On a tool changer's arm, this sprung piece lets a tool holder into an open hook and then keeps it there. Datum: the arm's end face on the plunger's axis; X outward, +Y toward the hook's mouth.
- Holder: 63 mm flange with a groove round its middle, seated at X 57, Y −18. It enters from +Y on a 230 mm arc and pushes the plunger back about 5 mm.
- Bushes: 22 mm bore, X −25 to −5; 20 mm bore, X −77 to −57. A wiper's lip for 22 mm ends at X 2.
- An 8 mm pin parallel to the tool crosses at X −36.5, Y −10.1.
- A 10 mm tail rod shoulders at X −46. Its 8 mm spigot is 17 mm long, with a 3 mm cross pin 10 mm in. A 15 mm spring round it gives 91 to 120 N.
- The tool pushes toward +Y with 420 N; the lock behind the rod takes 1,000 N.
- Release needs under 80 N sideways at a friction of 0.15.
- 600 a year, in coolant.

Two limits set the nose's angle. The lock's 1,000 N asks for at least atan(420 / 1,000) = 23°. Release with about 93 N of spring allows at most 32°. Both faces are at 27°, with a 2 mm radius at the tip.

The nose rubs on hard holders, so the plunger is 16MnCr5, turned, then milled at head and notch, and case hardened. Shank, journal and socket are ground in one holding to keep them in line.

The head is 26 × 15 mm, wide enough to bear on the flange on both sides of its groove. A notch 15 mm long round the 8 mm pin gives 7 mm of travel, ends it both ways and stops the nose from turning. The 20 mm neck stays 0.5 mm outside the wiper's lip at full travel, so its edge never cuts the lip. A 16 mm pocket takes the spring, and the socket in its floor takes the rod. Short cones lead the shank into bush and wiper.

The model, in FreeCAD:

```python
"""Plunger."""

from math import radians, sin, tan
import FreeCAD as App
import Part
from FreeCAD import Vector

RUN_FIT = 0.04
LEAD_IN = 0.5
RAMP_L, RAMP_H = 2, 0.7  # leads a shank past a wiper's lip and into a lined bush
ROOT_R = 0.5  # inside corners of hardened pieces
BODY_L = 346
END_X = BODY_L / 2
DOWEL_D = 8
DOWEL_OVER = 0.01  # m6
PLUNGER_D = 22
PLUNGER_TRAVEL = 7  # a holder needs 5 to pass the nose
JOURNAL_D, JOURNAL_X, PLUNGER_BACK = 20, -48, -77  # rear journal: the plunger is guided over 72
SHANK_RAMP_L = 3  # the cone from journal to shank opens the wiper's lip
HEAD_X, HEAD_W, HEAD_T = 13, 26, 15  # a block with a square back shoulder
NECK_X, NECK_D = 9.5, 20  # it stays outside the wiper's lip at full travel
NOSE_X, NOSE_Y, NOSE_ANGLE, NOSE_R, NOSE_EDGE = 30, -3, 27, 2, 1
POCKET_D, POCKET_X = 16, -46  # spring pocket
SOCKET_D, SOCKET_DEPTH, SOCKET_POINT = 8, 20, 1.4
CROSS_PIN_D = 3
CROSS_PIN_AT = 10
VENT_D, VENT_X = 3, -51  # vents the room between the bushes
STOP_X = 136.5
NOTCH_FLOOR = 6
NOTCH_X, NOTCH_L = STOP_X - END_X + PLUNGER_TRAVEL / 2, PLUNGER_TRAVEL + DOWEL_D + DOWEL_OVER

X_AXIS, Z_AXIS = Vector(1, 0, 0), Vector(0, 0, 1)


def rounded(points, roots, radius):
    """A polygon face in XY. The corners in roots are rounded."""
    ends = []
    for before, at, after in zip(points[-1:] + points[:-1], points, points[1:] + points[:1]):
        corner = Vector(at[0], at[1], 0)
        if at not in roots:
            ends.append((corner, None, corner))
            continue
        u = (Vector(before[0], before[1], 0) - corner).normalize()
        v = (Vector(after[0], after[1], 0) - corner).normalize()
        half = u.getAngle(v) / 2
        setback = radius / tan(half)
        middle = corner + (u + v).normalize() * (radius / sin(half) - radius)
        ends.append((corner + u * setback, middle, corner + v * setback))
    edges = []
    for i, (start, middle, end) in enumerate(ends):
        edges.append(Part.LineSegment(ends[i - 1][2], start).toShape())
        if middle is not None:
            edges.append(Part.Arc(start, middle, end).toShape())
    return Part.Face(Part.Wire(edges))


def rounded_rectangle(x, y, length, width, radius):
    """A rectangle face in XY with its low corner at (x, y)."""
    points = [(x, y), (x + length, y), (x + length, y + width), (x, y + width)]
    return rounded(points, points, radius)


def extrude_both(face, amount):
    """Extrudes a face in XY by this amount each way."""
    return face.translated(Z_AXIS * -amount).extrude(Z_AXIS * (2 * amount))


def turned(points, roots):
    """Revolves a half section of (x, radius) about X. The corners in roots are rounded."""
    half = rounded(points, roots, ROOT_R).rotated(Vector(0, 0, 0), X_AXIS, 90)
    return half.revolve(Vector(0, 0, 0), X_AXIS, 360)


def head_outline():
    """The plunger's head: a ramp that the holder pushes back, and the face that then holds it."""
    slope, half = tan(radians(NOSE_ANGLE)), HEAD_W / 2
    return rounded([(HEAD_X, -half), (NOSE_X - (half + NOSE_Y) * slope, -half), (NOSE_X, NOSE_Y),
                    (NOSE_X - (half - NOSE_Y) * slope, half), (HEAD_X, half)],
                   [(NOSE_X, NOSE_Y)], NOSE_R)


def plunger_head():
    """The block, with both edges of its nose chamfered."""
    head = extrude_both(head_outline(), HEAD_T / 2)
    rims = [edge for edge in head.Edges if edge.BoundBox.ZLength < NOSE_EDGE]
    return head.makeChamfer(NOSE_EDGE, [edge for edge in rims if edge.BoundBox.XMin > HEAD_X + NOSE_EDGE])


def cross_hole(x, diameter):
    """A cutter along Z, right through the plunger."""
    return Part.makeCylinder(diameter / 2, 2 * PLUNGER_D, Vector(x, 0, -PLUNGER_D))


r, journal, floor = (PLUNGER_D - RUN_FIT) / 2, (JOURNAL_D - RUN_FIT) / 2, POCKET_X + SOCKET_DEPTH
head, neck = plunger_head(), [(HEAD_X, NECK_D / 2), (NECK_X, NECK_D / 2)]
plunger = turned(
    [(HEAD_X + r, 0), (HEAD_X, r), *neck, (NECK_X, r), (JOURNAL_X + SHANK_RAMP_L, r), (JOURNAL_X, journal),
     (PLUNGER_BACK + RAMP_L, journal), (PLUNGER_BACK, journal - RAMP_H),
     (PLUNGER_BACK, POCKET_D / 2 + LEAD_IN), (PLUNGER_BACK + LEAD_IN, POCKET_D / 2), (POCKET_X, POCKET_D / 2),
     (POCKET_X, SOCKET_D / 2 + LEAD_IN), (POCKET_X + LEAD_IN, SOCKET_D / 2), (floor, SOCKET_D / 2), (floor + SOCKET_POINT, 0)],
    roots=[*neck, (POCKET_X, POCKET_D / 2), (floor, SOCKET_D / 2)])

# The head's flats end square against the neck
for side in (1, -1):
    flat = rounded_rectangle(HEAD_X - ROOT_R, side * HEAD_T - HEAD_T / 2, HEAD_W, HEAD_T, ROOT_R)
    plunger = plunger.cut(extrude_both(flat, HEAD_W).rotated(Vector(0, 0, 0), X_AXIS, 90))
plunger = plunger.fuse(head).removeSplitter()

# The notch ends the travel both ways, and keeps the nose from turning
notch = rounded_rectangle(NOTCH_X - NOTCH_L / 2, -NOTCH_FLOOR - PLUNGER_D, NOTCH_L, PLUNGER_D, DOWEL_D / 2)
plunger = plunger.cut(extrude_both(notch, PLUNGER_D))
plunger = plunger.cut(cross_hole(POCKET_X + CROSS_PIN_AT, CROSS_PIN_D))
plunger = plunger.cut(cross_hole(VENT_X, VENT_D))

result = plunger.removeSplitter()
Part.show(result)
```
